Oil and moisture must stay out of a wiring box in the rear face of a milling spindle, and this part seals the joint between that steel face and the box's aluminium lid. Measured from the spindle's axis, the box is centred at 80 mm and opens 26 mm along the radius by 40 across, with 5 mm corners; the lid is 62 mm wide, reaches from 60.4 to 98.5 mm radius, enters the box with a spigot of 25.6 × 39.6 mm, and is drawn down by two M4 screws, 25 mm to either side of the middle. An open cable slot, 8 mm wide, runs in the face from the box to a release cylinder of 60 mm radius and has to be shut as well; 300 gaskets are needed a year, and each must survive lifting the lid for service.

Both faces are flat, so a flat gasket will do, cut from 1 mm sheet. NBR withstands the oil. The screws squeeze it by a fifth, to 0.8 mm.

The outline follows the lid except at the inner edge. The lid stops 0.4 mm short of the cylinder, and the cable slot would stay open there. The gasket is therefore cut to 60 mm radius, so that it reaches the cylinder and bridges the slot.

The opening matches the box at 26 × 40 mm, which lets the lid's spigot through with 0.2 mm on each side. The 4.5 mm screw holes leave 2.75 mm of rubber toward the opening, so the seal runs unbroken between screw and box.

CAD program (CadQuery, mm):

```python
"""Lid gasket. It reaches the cylinder, and so shuts the cable slot too."""

import math
import cadquery as cq

CYLINDER_R = 60
BOX_R = 80
BOX_L = 26
BOX_W = 40
BOX_CORNER = 5
LID_R = 98.5
LID_W = 62
LID_CORNER = 3
LID_PITCH = 50
GASKET_T = 1
SCREW_HOLE_D = 4.5


def lid_outline(gap):
    """About the middle of the signal box; its hollow edge follows the cylinder at a gap."""
    y = LID_W / 2
    inner_r = CYLINDER_R + gap
    inner_x = math.sqrt(inner_r**2 - y**2) - BOX_R
    outer_x = math.sqrt(LID_R**2 - y**2) - BOX_R
    return (
        cq.Workplane("XY")
        .moveTo(inner_x, -y)
        .lineTo(outer_x, -y)
        .threePointArc((LID_R - BOX_R, 0), (outer_x, y))
        .lineTo(inner_x, y)
        .threePointArc((inner_r - BOX_R, 0), (inner_x, -y))
        .close()
    )


outline = lid_outline(0)
opening = (
    cq.Workplane("XY")
    .rect(BOX_L, BOX_W)
    .extrude(GASKET_T)
    .edges("|Z")
    .fillet(BOX_CORNER)
)
screws = (
    cq.Workplane("XY")
    .pushPoints([(0, -LID_PITCH / 2), (0, LID_PITCH / 2)])
    .circle(SCREW_HOLE_D / 2)
    .extrude(GASKET_T)
)

result = (
    outline.extrude(GASKET_T)
    .edges("|Z")
    .fillet(LID_CORNER)
    .cut(opening)
    .cut(screws)
)
```
